Wanted: the axle for a locking roller on an enclosure door, 12,000 a year.

The roller is 10 mm in diameter and 10 mm long with a 6 mm bore, and it must turn freely for the life of the door. It stands beside a 2 mm steel bar that has a 4.2 mm hole. A cabinet hook bears on the roller with 200 N, centred 6 mm from the bar's face, and rolls along its full outside diameter, so nothing beside the roller may stand proud of it.

Measured from the face on the roller's side, there is 14 mm of room before the hook's wall. Behind the bar there is 3.5 mm before the door's flange. The place is greased, but outside the door's seal and sometimes damp. The axle should never come loose.

A screw could work loose, so this is a shoulder rivet, set once and for good. Cold heading suits 12,000 a year, and soft C10C steel lets the tail be riveted over. Zinc plating deals with the damp.

The shoulder is 5.8 mm in diameter and 10.4 mm long, which leaves the roller 0.2 mm of play in its bore and 0.4 mm endways. Because the shoulder seats on the bar, setting the tail can't pinch the roller.

The load makes 200 × 6 = 1,200 Nmm at the bar. That is 63 MPa in the shoulder. The 4 mm neck would see 191 MPa if the shoulder lost its seat and the neck bent alone.

The head is 9 mm across, under the roller's 10, so the hook never touches it. It ends 12.2 mm from the bar. The tail is set to a head 6 mm wide and 1.8 mm high, within the 3.5 mm behind. Unset, the neck stands out about 4.3 mm there, so the rivet is set before the bar goes into the door.

The model, in CadQuery:

```python
"""Roller rivet, drawn with its tail set. z = 0 is the bar's back face; the face on the roller's side is at z = 2.

Before setting, the 4 mm neck runs on straight, to about 4.3 mm behind the bar.
"""

import cadquery as cq

PLAY = 0.2
BAR_T = 2
ROLLER_L = 10
ROLLER_BORE = 6
RIVET_D = 4
RIVET_HEAD = (9, 1.8)
RIVET_SET = (6, 1.8)


tail = RIVET_SET

result = (
    cq.Workplane("XY", origin=(0, 0, -tail[1]))
    .circle(tail[0] / 2)
    .extrude(tail[1])
    .faces(">Z")
    .workplane()
    .circle(RIVET_D / 2)
    .extrude(BAR_T)
    .faces(">Z")
    .workplane()
    .circle((ROLLER_BORE - PLAY) / 2)
    .extrude(ROLLER_L + 2 * PLAY)
    .faces(">Z")
    .workplane()
    .circle(RIVET_HEAD[0] / 2)
    .extrude(RIVET_HEAD[1])
)
```
